A welding torch weaves on a pair of these rods, which slide in ball bushes and carry the torch's arm at the front. Lengths are from the rod's front end, with the slide fully in.

- Ball bushes for 10 mm shafts, from 6 to 35 mm and from 112 to 141 mm.
- The arm takes the front 2 mm in a 10 mm recess and is held from the front by an M5 screw.
- A drive yoke, 16 mm thick, sits with its middle at 95 mm. An M4 set screw in it must hold the rod endwise against 125 N.
- A motor's face stands at 188 mm.
- Stroke: 50 mm forward. The rod must stay in both bushes.
- Worst load: 400 N across the pair, 149 mm ahead of the front bush, in a rare stall with the slide fully out.
- Weaving all day, among dust and spatter.
- 800 a year.

Ball bushes run on the rod itself, so its surface must be hard, round and true to size. Ready-ground hardened shaft with chrome on it has all this, and only its ends and one groove are left to turn.

The length is 186 mm. Fully in, that stops 2 mm short of the motor; fully out, 24 of the rear bush's 29 mm are still filled. A longer rod would hit the motor, and a shorter one would give up bush.

The weakest section is the set screw's groove. Fully out, each rod takes 200 x 163 x 81 / 106 = 25,000 N mm there. On 72 mm³ this is 350 MPa, acceptable only as a rare stall.

The front has an M5 thread, 12 mm deep. At 95 mm a groove, 4.2 mm wide and 9 mm across, takes the set screw's point, so the rod is held by shape and the screw's burr stays below the running surface. Both ends are chamfered by 0.5 mm to enter the bushes.

The part in build123d (millimetres):

```python
"""Push rod."""

from build123d import *

Z = Vector(0, 0, 1)
CUT = Mode.SUBTRACT
PITCH = {2.5: 0.45, 3: 0.5, 4: 0.7, 5: 0.8, 6: 1, 8: 1.25, 12: 1.5}
CROSS_OUT = 48
BUFFER_H = 2
HOUSING_WALL = 13
ROD_D = 10
ROD_L = 186
ROD_SPIGOT = 2
YOKE_T = 16
YOKE_Y = HOUSING_WALL + BUFFER_H + CROSS_OUT
ARM_Y = -22


def facing(at, way):
    return Location(Plane(Vector(at), z_dir=way))


def rod(points, way, d, length, mode=Mode.ADD, skip=0):
    with Locations(*[facing(Vector(p) + way * skip, way) for p in points]):
        Cylinder(d / 2, length, align=(Align.CENTER, Align.CENTER, Align.MIN), mode=mode)


def drilled(points, way, d, depth):
    rod(points, way, d, depth, CUT)


def tapped(points, way, d, depth):
    """A blind thread, drilled two pitches deeper."""
    drilled(points, way, d, depth)
    drilled(points, way, d - PITCH[d], depth + 2 * PITCH[d])


def outline(points, plane=Plane.XY):
    """A sketch through corners (u, v) or (u, v, radius)."""
    with BuildSketch(plane) as sketch:
        Polygon(*[p[:2] for p in points], align=None)
        for u, v, radius in (p for p in points if len(p) > 2):
            fillet(sketch.vertices().sort_by_distance((u, v, 0))[0], radius)
    return sketch.sketch


def turned(points, mode=Mode.ADD):
    """A profile of (diameter, z) or (diameter, z, radius) turned about z."""
    revolve(outline([(d / 2, *rest) for d, *rest in points], Plane.XZ), Axis.Z, mode=mode)


ORIGIN = [(0, 0, 0)]

groove = YOKE_Y + YOKE_T / 2 - ARM_Y + ROD_SPIGOT
with BuildPart() as part:
    turned([(0, 0), (ROD_D - 1, 0), (ROD_D, 0.5), (ROD_D, groove - 2.1), (ROD_D - 1, groove - 2.1), (ROD_D - 1, groove + 2.1),
            (ROD_D, groove + 2.1), (ROD_D, ROD_L - 0.5), (ROD_D - 1, ROD_L), (0, ROD_L)])
    tapped(ORIGIN, Z, 5, 12)

result = part.part
```
